- Joins a servo motor to a strain wave reducer inside a robot's shoulder, and keeps the two in line.
- Datum: the motor's mounting face and its axis.
- Motor: 80 mm square, pilot 70 mm across and 2.5 high, 5.5 mm holes on a 90 mm circle at the corners, mass 2.9 kg. Its 19 mm shaft is 35 long, and has an oil seal where it leaves the motor.
- Reducer: rear recess 70 mm across and 2.8 deep, with four M5 threads on a 96 mm circle, in line with the motor's flat sides. An O-ring of 74 mm bore lies in its rear face.
- The reducer's hub begins 3.5 mm inside that face. The shaft must enter it by at least 20 mm.
- The whole unit slides in through a 108 mm bore.
- Peak motor torque 7.2 N m. The reducer's grease must not escape.
- Needed: 400 a year.

Two bolt patterns and two 70 mm pilots have to meet on one axis. A turned disc gives both pilots from one clamping or from a true face. The torque is only 7.2 N m, so aluminium 6061-T6 is ample.

The disc is 106 mm across and passes the 108 mm bore. It is 8 mm thick, so 35 - 8 - 3.5 = 23.5 mm of shaft enters the hub.

The motor side has a 70 mm bore, 3 mm deep; the reducer side has a 70 mm spigot, 2.5 mm high. A 30 mm hole lets the shaft through.

The motor's screws run into M5 threads on the 90 mm circle. The screws to the reducer lie 45° away on the 96 mm circle, where their heads clear the motor's flat sides.

A groove 2 wide and 1.2 deep takes an O-ring against the motor. It lies inside both screw circles, so no screw hole leaks grease. The 30 mm hole is open to the grease, and there the motor's oil seal keeps it out of the motor and its brake: a motor without that seal must not be fitted.

The model, in build123d:

```python
"""Motor flange. Between the shoulder's motor and its reducer; z = 0 lies on the motor."""

import math
from typing import NamedTuple
from build123d import *

HOME = Location()
CUT = Mode.SUBTRACT
WAYS = {"+x": (1, 0, 0), "-x": (-1, 0, 0), "+y": (0, 1, 0), "-y": (0, -1, 0), "+z": (0, 0, 1), "-z": (0, 0, -1)}
PITCH = {3: 0.5, 4: 0.7, 5: 0.8, 6: 1, 8: 1.25, 10: 1.5, 12: 1.75}
CLEAR = {3: 3.4, 4: 4.5, 5: 5.5, 6: 6.6, 8: 9, 10: 11, 12: 13.5}
COUNTERBORE = {3: 6.5, 4: 8, 5: 10, 6: 11, 8: 14, 10: 18, 12: 24}
SUNK_HEAD = 2.24  # ISO 10642: head diameter over thread diameter
LEAD_IN = 0.5
PILOT_PLAY = 0.03


class Screws(NamedTuple):
    """A set of screws of class 10.9, fitted with thread locker. Each seat lies under a head, with z pointing out; grip is what they pass before their thread."""
    d: int
    length: float
    grip: float
    seats: list
    standard: str = "ISO4762"

    @property
    def mouths(self):
        return [seat * Pos(0, 0, -self.grip) for seat in self.seats]

    @property
    def tapped(self):
        return math.ceil(2 * (self.length - self.grip + 1.5 * PITCH[self.d])) / 2

    def moved(self, place):
        return self._replace(seats=[place * seat for seat in self.seats])


class Bore(NamedTuple):
    """A machined round room. Its mouth lies at the place, with z pointing out; a fit is finished and has a lead-in."""
    place: Location
    d: float
    depth: float
    fit: bool = False


def spots(way, level, at=((0, 0),)):
    """Places that face that way, at that level along its axis; at holds their other two coordinates."""
    k = "xyz".index(way[1])
    return [Location(Plane((*p[:k], level, *p[k:]), (0, 1, 0) if k == 0 else (1, 0, 0), WAYS[way])) for p in at]


def spot(way, level, *at):
    return spots(way, level, [at or (0, 0)])[0]


def ring(pcd, count, start=0, about=(0, 0)):
    turns = [math.radians(start + 360 * k / count) for k in range(count)]
    return [(about[0] + pcd / 2 * math.cos(t), about[1] + pcd / 2 * math.sin(t)) for t in turns]


def pointing(place, direction):
    """The direction, given in the place's own axes, as seen from outside."""
    return (place * Pos(*direction)).position - place.position


def discs(d, at=((0, 0),)):
    with BuildSketch() as sketch:
        with Locations(*at):
            Circle(d / 2)
    return sketch.sketch


def outline(*corners):
    """A polygon; a third number at a corner is its radius."""
    with BuildSketch() as sketch:
        with BuildLine():
            Polyline(*[c[:2] for c in corners], close=True)
        make_face()
        for corner in corners:
            if len(corner) > 2 and corner[2]:
                fillet(sketch.vertices().sort_by_distance((*corner[:2], 0))[0], corner[2])
    return sketch.sketch


def laid(sketch, axis, level):
    """The sketch, set across the axis: its coordinates are (y, z), (x, z) or (x, y)."""
    return {"x": Plane.YZ.offset(level), "y": Plane.XZ.offset(-level), "z": Plane.XY.offset(level)}[axis] * sketch


def slab(sketch, axis, start, end, mode=Mode.ADD, frame=HOME):
    """Extrudes the sketch along the axis, from start to end."""
    extrude(frame * laid(sketch, axis, start), amount=end - start, dir=pointing(frame, WAYS["+" + axis]), mode=mode)


def spun(*corners, mode=Mode.ADD):
    """Revolves the profile (radius, z) about z."""
    revolve(laid(outline(*corners), "y", 0), Axis.Z, mode=mode)


def sink(places, *profile):
    """Cuts a round hole of that profile (radius, z) at each place."""
    with BuildPart(mode=Mode.PRIVATE) as cutter:
        spun((0, profile[0][1]), *profile, (0, profile[-1][1]))
    add([place * cutter.part for place in places], mode=CUT)


def bore(*bores):
    for place, d, depth, fit in bores:
        r, lead = d / 2, LEAD_IN * fit
        sink([place], (r + lead, 0), *[(r, -lead)] * fit, (r, -depth))


def clear(screws, sunk=0):
    """Clearance holes through the grip; a counterbore that runs so far out from the seat, or the head's countersink."""
    r, head = CLEAR[screws.d] / 2, SUNK_HEAD * screws.d / 2
    if screws.standard == "ISO10642":
        mouth = [(head, sunk)] * bool(sunk) + [(head, 0), (r, r - head)]
    else:
        mouth = [(COUNTERBORE[screws.d] / 2, sunk), (COUNTERBORE[screws.d] / 2, 0)] * bool(sunk) + [(r, 0)]
    sink(screws.seats, *mouth, (r, -screws.grip))


class Motor(NamedTuple):
    """Short-frame AC servo with a spring-applied 24 V brake and an absolute encoder. Its flange is z = 0 and its shaft points up."""
    watts: int
    side: float
    corner: float
    pilot: float
    pcd: float
    screw: int
    flange: float
    shaft: float
    shaft_l: float
    key: float
    end_thread: int
    frame_l: float
    brake_l: float
    encoder_l: float
    encoder_d: float
    grams: int

    @property
    def torque(self):
        """N m, continuous, at 3000 rpm. It gives three times as much at peak, and runs to 6000 rpm."""
        return self.watts / (3000 * math.tau / 60)


SERVO_750 = Motor(750, 80, 104, 70, 90, 5, 8, 19, 35, 6, 5, 66, 30, 26, 50, 2900)
MOTOR_PILOT_H = 2.5


class Gear(NamedTuple):
    """Sealed strain wave unit with its own crossed roller bearing; where a belt drives it, its input runs on bearings of its own.
    The arm has the long cup of the high-torque series, and the wrist the short one of the flat series, each with that series' torques.
    Its output face is z = 0; the other levels are depths under it."""
    series: str
    size: int
    ratio: int
    rated: float  # N m, for its full life at 2000 rpm
    continuous: float  # N m, the limit for the average torque
    peak: float
    od: float
    flange: tuple
    pcd: float
    count: int
    screw: int
    body: float
    proud: float
    length: float
    out_d: float
    out_pcd: float
    out_count: int
    out_screw: int
    shaft: float
    hollow: float
    dowels: tuple  # their holes in the output: diameter, circle and count
    grams: tuple  # housing, output, input

    @property
    def cup(self):
        """The flexspline's radius, and the level of its mouth."""
        return min(1.25 * self.size, self.out_d / 2 - 1), (11 if self.hollow else 3.5) - self.length


SHOULDER_GEAR = Gear("high-torque", 32, 100, 178, 281, 433, 126, (9, 20), 117, 16, 4, 108, 4, 52, 88, 60, 8, 8, 40, 0, (6, 60, 2), (1950, 760, 490))
FLANGE_GEAR = Gear("flat", 17, 50, 11, 18, 23, 70, (3, 22.5), 64, 8, 3, 56, 3, 26.5, 57, 49, 6, 3, 18, 0, (3, 49, 1), (270, 220, 50))
ORING_CORD = 1.5
ORING_GROOVE = (1.2, 2)
INPUT_RINGS = {SHOULDER_GEAR: 74, FLANGE_GEAR: 33}


def motor_screws(motor, place, length):
    return Screws(motor.screw, length, motor.flange, spots("-z", -motor.flange, ring(motor.pcd, 4, 45))).moved(place)


def face_groove(ring_bore):
    """The plan of an O-ring's groove in a flat face."""
    return discs(ring_bore + ORING_CORD + ORING_GROOVE[1]) - discs(ring_bore + ORING_CORD - ORING_GROOVE[1])


SHOULDER_OUT_X = 102
MOTOR_FLANGE_T = 8
MOTOR_FLANGE_BORE = 30
SHOULDER_GEAR_AT = spot("+x", SHOULDER_OUT_X)
MOTOR_FLANGE_AT = SHOULDER_GEAR_AT * Pos(0, 0, -SHOULDER_GEAR.length - MOTOR_FLANGE_T)
MOTOR_FLANGE_SCREWS = Screws(5, 16, MOTOR_FLANGE_T, spots("-z", 0, ring(96, 4))).moved(MOTOR_FLANGE_AT)

r, spigot = SHOULDER_GEAR.body / 2 - 1, SERVO_750.pilot / 2 - PILOT_PLAY / 2
with BuildPart() as flange:
    spun((MOTOR_FLANGE_BORE / 2, 0), (r - 0.5, 0), (r, 0.5), (r, MOTOR_FLANGE_T), (spigot, MOTOR_FLANGE_T), (spigot, MOTOR_FLANGE_T + 2), (spigot - 0.5, MOTOR_FLANGE_T + MOTOR_PILOT_H), (MOTOR_FLANGE_BORE / 2, MOTOR_FLANGE_T + MOTOR_PILOT_H))
    bore(Bore(spot("-z", 0), SERVO_750.pilot, 3, fit=True))
    slab(face_groove(INPUT_RINGS[SHOULDER_GEAR]), "z", 0, ORING_GROOVE[0], CUT)
    clear(MOTOR_FLANGE_SCREWS.moved(MOTOR_FLANGE_AT.inverse()))
    sink(motor_screws(SERVO_750, HOME, 0).mouths, (SERVO_750.screw / 2, 0), (SERVO_750.screw / 2, -MOTOR_FLANGE_T))

result = flange.part
```
